Please take on the upper rear panel of a round robot, radius 225 mm. Heights are from the floor, x from the middle plane.

It starts at 119 mm on a skirt whose 3 mm high tongue reaches out to radius 223.4 mm, but is left out at the seams and over the middle 106 mm. It ends flush with the top of a cover plate at 266 mm, radius 221.4 mm and 2.28 mm thick. Side panels adjoin 55° either side. Behind each seam a flat upright, 218.5 mm out, has M3 threads 5.8 mm from the seam at 150 and 200 mm. A 21 mm strip covers the seam up to 234.5 mm; its two hooks, 6 mm wide, pass through the seam at 134 and 216 mm and snap into the upright.

It carries:
- a charging contact, 83 x 10 mm, at 137.5 mm, back at radius 228 mm, M3 studs at x = ±25 (its twin at 115.5 mm is bolted to the skirt and overlaps this panel's foot by 1.5 mm);
- a dark window, 36 x 44 mm, 1.5 mm thick, at 198 mm;
- behind it a receiver board, its face at radius 210 mm, holes at x = ±27;
- a charging socket, 11.5 x 10 mm, at 243.5 mm, its ears at radius 213 mm, holes at x = ±11.

Hand knocks only. 800 a year.

Six neighbours fasten to this wall, so I mould it in ABS with their seats in one piece. The wall is 3 mm. At its foot only the outer half continues, lapping over the skirt's tongue. Across the contact's pad, where the skirt has no tongue, the full wall butts on the skirt's.

At each seam the wall turns into a flat land 2.5 mm thick that lies on the upright. The screws sit there, sunk 4 mm below the shell's surface, where the strip hides them. A 4 mm radius eases the step from land to wall.

The contact needs a back at radius 228 mm, so a pad rises 3 mm, with sloped edges and a cored back to keep the wall even. Flat seats behind it take the studs' nuts.

The window lies 2 mm deep in a rebate with a sloping surround, which guards it from scuffs. Four tapered bosses hold board and socket with tapping screws, so no inserts are needed.

Along the top a 7 mm ledge runs just under the cover's edge and hides the joint. It stays 0.7 to 1 mm clear of the plate, so it is no seal.

CAD program (CadQuery, mm):

```python
"""Rear panel, modelled facing -y; z is the height from the floor, and the robot's axis is at x = y = 0."""

import math
import cadquery as cq

PLATE = 2.28
CLEAR = {2.5: 2.9, 3: 3.4, 4: 4.5, 5: 5.5, 6: 6.6}  # ISO 273 clearance holes
R = 225
DECK_Z = 320
DRUM_Z = 266
FRAME_Z = DRUM_Z - PLATE
WALL, EDGE_DRAFT = 3, 0.08
SEAM, SEAM_GAP = 55, 0.4  # degrees from the front and the rear
SKIRT_Z, BELT_Z = 75, 119
LAP, LEDGE_W = 3, 7
GATE_LAND = 12
STRIP_W = 21
STRIP_Z = 234.5
STRIP_GAP = 0.3
LAND_R, LAND_T, LAND_W = 221, 2.5, 11.5  # screw land under a seam strip
LAND_ROOT, LAND_CORNER = 4, 0.6  # radii where the land leaves the wall, inside and under the strip
PANEL_SCREW_T = 5.8
PANEL_SCREW_ZS = (150, 200)
HOOK_ZS = (134, 216)
HOOK_W = 6
PANEL_SCREWS = [(s * PANEL_SCREW_T, z) for s in (1, -1) for z in PANEL_SCREW_ZS]
PANE_T = 1.5
PORT_Z, PORT_W, PORT_H, PORT_SCREW = 243.5, 11.5, 10, 11
PORT_EARS = 12
EYE_Z, EYE_W, EYE_H, EYE_SUNK = 198, 36, 44, 2
DOCK_BOARD_R = 210
DOCK_SCREW = 27
PAD_Z, PAD_W, PAD_H, PAD_R, PAD_RISE, PAD_EDGE = 128, 106, 56, 17, 3, 7
PAD_CORE = (PAD_W - 8, PAD_H - 6, PAD_R - 2)
CONTACT_ZS = (115.5, 137.5)
STUD_X = 25
STUD_SEAT_R = 222.8
UPRIGHT_R = LAND_R - LAND_T
UPRIGHT_W = 30


def behind(r, x):
    """y of the circle r at x, on the side of -y."""
    return -math.sqrt(r * r - x * x)


def facing(r, x=0, z=0, turn=0):
    """A workplane that faces outward, r from the axis; turn is counted from -y, the panel's middle."""
    c, s = math.cos(math.radians(turn)), math.sin(math.radians(turn))
    return cq.Workplane(cq.Plane((x * c + r * s, x * s - r * c, z), (c, s, 0), (s, -c, 0)))


def drum(r, z0=SKIRT_Z, z1=DRUM_Z):
    return cq.Workplane("XY", origin=(0, 0, z0)).circle(r).extrude(z1 - z0)


def sector(half):
    """All that lies between the two seams of a shell piece."""
    apex, a = SEAM_GAP / 2 / math.sin(math.radians(half)), math.radians(half)
    x, y = 2 * R * math.sin(a), -apex - 2 * R * math.cos(a)
    return cq.Workplane("XY").polyline([(0, -apex), (-x, y), (x, y)]).close().extrude(DECK_Z)


def rounded(w, h, r, places=((0, 0),)):
    return cq.Sketch().push(list(places)).rect(w, h).reset().vertices().fillet(r).reset()


def pad_body():
    """The raised pad of the charging strips."""
    pad = (
        facing(R - 20, z=PAD_Z)
        .placeSketch(rounded(PAD_W, PAD_H, PAD_R))
        .extrude(30)
        .intersect(drum(R + PAD_RISE))
    )
    crown, top = pad.faces("<Y").val(), pad.faces(">Z").val()
    # chamfer lays its first length on whichever face of the edge comes first in the solid
    first = next(f for f in pad.val().Faces() if f.isSame(crown) or f.isSame(top))
    on_crown, on_side = PAD_EDGE, PAD_RISE + 0.3
    lengths = (on_crown, on_side) if first.isSame(crown) else (on_side, on_crown)
    # one edge is enough, the chamfer runs on round the tangent outline
    return pad.faces("<Y").edges(">Z").chamfer(*lengths).cut(drum(R - 1))


def wall(half):
    """The shell's wall between two seams, from the skirt's hem to the rim, with the pad."""
    shell = (
        cq.Workplane("XZ")
        .polyline([(R, SKIRT_Z), (R, DRUM_Z), (R - WALL, DRUM_Z - EDGE_DRAFT), (R - WALL, SKIRT_Z + EDGE_DRAFT)])
        .close()
        .revolve(360, (0, 0), (0, 1))
        .intersect(sector(half))
        .union(pad_body())
    )
    core = (  # cored out from behind
        facing(R - 15, z=PAD_Z)
        .placeSketch(rounded(*PAD_CORE))
        .extrude(20, taper=10)
        .intersect(drum(R + PAD_RISE - WALL))
    )
    seats = (  # flat seats for the studs' nuts
        facing(STUD_SEAT_R, z=PAD_Z - 1.5)
        .placeSketch(rounded(8, 31, 2, [(STUD_X, 0), (-STUD_X, 0)]))
        .extrude(2.2)
    )
    studs = (
        facing(R - 10)
        .pushPoints([(s * STUD_X, z) for s in (1, -1) for z in CONTACT_ZS])
        .circle(CLEAR[3] / 2)
        .extrude(20)
    )
    return shell.cut(core).union(seats).cut(studs)


def seam_pocket(turn):
    w, z = STRIP_W / 2 + STRIP_GAP, STRIP_Z - STRIP_W / 2
    return (
        facing(LAND_R)
        .moveTo(-w, BELT_Z - 1)
        .lineTo(w, BELT_Z - 1)
        .lineTo(w, z)
        .threePointArc((0, z + w), (-w, z))
        .close()
        .extrude(10)
        .faces(">Y")
        .edges()
        .fillet(LAND_CORNER)
        .rotate((0, 0, 0), (0, 0, 1), turn)
    )


def ledge(r, span):
    """The ledge under the inner cover, on a wall whose inside lies at r."""
    return (
        cq.Workplane("XZ")
        .polyline([(r - LEDGE_W, FRAME_Z - 3), (r + 1, FRAME_Z - 3.4), (r + 1, FRAME_Z - 0.6), (r - LEDGE_W, FRAME_Z - 1)])
        .close()
        .revolve(2 * span, (0, 0), (0, 1))
        .rotate((0, 0, 0), (0, 0, 1), -90 - span)
    )


def panel(half):
    """A white panel: wall, ledge under the cover, lap on the skirt, and a screw land at each seam."""
    under_belt = cq.Workplane("XY").rect(3 * R, 3 * R).extrude(BELT_Z)
    # the wall keeps its full thickness over the gate
    gate = facing(R - WALL + PAD_RISE, z=BELT_Z).box(GATE_LAND, 4 * LAP, 4 * WALL)
    lap = drum(R - WALL / 2 + 0.1, z1=BELT_Z + LAP + 0.2).cut(gate)
    span = half - math.degrees((UPRIGHT_W / 2 + 2) / (R - WALL - LEDGE_W))
    shell = wall(half).cut(under_belt).cut(lap).union(ledge(R - WALL, span))

    z0, z1 = BELT_Z + LAP + 1, STRIP_Z - STRIP_W / 2
    for s in (1, -1):
        seam = facing(UPRIGHT_R, turn=s * half).plane
        heel = seam.toWorldCoords((-s * LAND_W, 0, 0))
        toe = heel + cq.Vector(-s * 0.05, -1, 0) * (4.5 / math.cos(math.radians(half + 3)))  # the step runs with the mould's pull
        corners = [seam.toWorldCoords((-s * SEAM_GAP / 2, 0, depth)) for depth in (5, 0)] + [heel, toe]
        land = (
            cq.Workplane("XY", origin=(0, 0, z0))
            .polyline([(p.x, p.y) for p in corners])
            .close()
            .extrude(z1 - z0)
        )
        holes = (
            facing(UPRIGHT_R, turn=s * half)
            .pushPoints(PANEL_SCREWS)
            .circle(CLEAR[3] / 2)
            .extrude(LAND_T)
        )
        hooks = (
            facing(UPRIGHT_R, turn=s * half)
            .pushPoints([(0, z) for z in HOOK_ZS])
            .rect(HOOK_W + 1, 6)
            .extrude(LAND_T)
        )
        shell = (
            shell.union(land)
            .edges(cq.selectors.NearestToPointSelector((toe.x, toe.y, (z0 + z1) / 2)))
            .fillet(LAND_ROOT)
            .cut(seam_pocket(s * half))
            .cut(holes)
            .cut(hooks)
        )
    return shell


def eye_outline(grow=0):
    """The rear window: straight sides, bulged top and bottom."""
    w, h = EYE_W / 2 + grow, EYE_H / 2 + grow
    return (
        cq.Sketch()
        .arc((w, h - 3), (0, h), (-w, h - 3))
        .segment((-w, 3 - h))
        .arc((0, -h), (w, 3 - h))
        .close()
        .assemble()
        .reset()
        .vertices()
        .fillet(6 + grow)
        .reset()
    )


def eye_flare(r0, grow0, r1, grow1):
    """The window's outline, widening from r0 to r1."""
    return (
        facing(r0, z=EYE_Z)
        .placeSketch(eye_outline(grow0), eye_outline(grow1).moved(cq.Location((0, 0, r1 - r0))))
        .loft(ruled=True)
    )


seat = R - EYE_SUNK - PANE_T - 2
shell = panel(SEAM).union(eye_flare(seat, 1, R - WALL + 0.3, 4))

for r, x, z in ((DOCK_BOARD_R, DOCK_SCREW, EYE_Z), (R - PORT_EARS, PORT_SCREW, PORT_Z)):  # screw bosses
    for s in (1, -1):
        foot, out = cq.Vector(s * x, -r, z), cq.Vector(0, -1, 0)
        boss = cq.Solid.makeCone(2.8, 3.1, -behind(R - 1.5, x) - r, foot, out)
        bore = cq.Solid.makeCone(1.2, 1.08, -behind(R - WALL, x) - r, foot, out)
        shell = shell.union(cq.Workplane(obj=boss)).cut(cq.Workplane(obj=bore))

pane = facing(R - EYE_SUNK - PANE_T, z=EYE_Z).placeSketch(eye_outline(0.2)).extrude(PANE_T)
opening = facing(seat - 1, z=EYE_Z).placeSketch(eye_outline(-3)).extrude(6)
port = facing(R, z=PORT_Z).box(PORT_W + 0.4, PORT_H + 0.4, 4 * WALL)

result = (
    shell.cut(eye_flare(R - EYE_SUNK, 0.2, R + 0.5, 5))
    .cut(pane)
    .cut(opening)
    .cut(port)
)
```
